Between a quadcopter's roof plate and its strapped-on 350 g battery we need something that stops the pack from sliding and cushions it; the pack presses with 24 N at full thrust. The plate is flat. From the frame's middle, x toward the tail, it is only 14.8 mm wide either side of the centre line for x from -18.6 to 18.6, where the strap passes; it widens to 22 mm at x ±25 and narrows to 15 mm by x 73. Flush screw heads 5 mm across at (±30, ±18.2) and (84, ±9.7) must stay reachable with the pad in place. A camera mount ends at x -53.8, and a notch for the battery lead starts at x 82.5. Behind the mount the plate has a window, which narrows from 5.7 mm either side of the centre line at x -33.3 to a point at x -30.5. It lives outdoors, on wet grass and in sun. Every gram counts, and 3,000 are needed each year.

Grip and cushioning outdoors point to silicone. It comes as 2 mm sheet with an adhesive back, so the pad needs no fastening of its own. A steel-rule die cuts the outline and the slots in one stroke.

The pad is about 117 mm long, to support the pack along its length. At the waist it follows the plate's edge exactly, so the strap has nothing to catch on. Elsewhere the outline steps in round the screw heads, with about 1 mm to spare at the front four, and the roof comes off without peeling the pad.

Four long slots take out about 1,100 mm² of sheet, which saves some 2.6 g. A 6 mm bar stays between them along the centre line. All corners have a 0.5 mm radius.

CAD program (CadQuery, mm):

```python
"""Battery pad."""

import cadquery as cq

PAD_T = 2
STRAP_EDGE = [(-18.6, 14.8), (18.6, 14.8)]  # the roof plate's edge at its waist, where the battery strap, 20 wide, passes
PAD_EDGE = [(-30.3, 0), (-35.5, 9.5), (-35.3, 12.5), (-34, 14.2), (-26.5, 14.9), (-25, 17.7), (-22, 18.6), *STRAP_EDGE,
            (22, 18.6), (25.5, 18.3), (27, 14.9), (32, 14.5), (35, 17.3), (37.3, 16.4), (73, 15), (81.3, 4.8),
            (81.3, 3.4), (79.6, 2)]
PAD_FRONT_SLOT = [(-25.5, 3), (25.5, 3), (29.8, 11.3), (24.5, 11.6), (20.8, 7.6), (-20.8, 7.6), (-24.5, 11.6), (-29.8, 11.3)]
PAD_REAR_SLOT = [(33.2, 3), (77, 3), (71.7, 9.4), (36.7, 10.2)]
PAD_CORNER_R = 0.5


def whole(half):
    """A symmetric outline from its one half."""
    return [*half, *[(x, -y) for x, y in reversed(half) if y]]


slots = (
    cq.Workplane("XY")
    .polyline(PAD_FRONT_SLOT).close()
    .polyline(PAD_REAR_SLOT).close()
    .extrude(PAD_T)
)

pad = (
    cq.Workplane("XY")
    .polyline(whole(PAD_EDGE)).close()
    .extrude(PAD_T)
    .cut(slots)
    .cut(slots.mirror("XZ"))
    .edges("|Z").fillet(PAD_CORNER_R)
)

result = pad
```
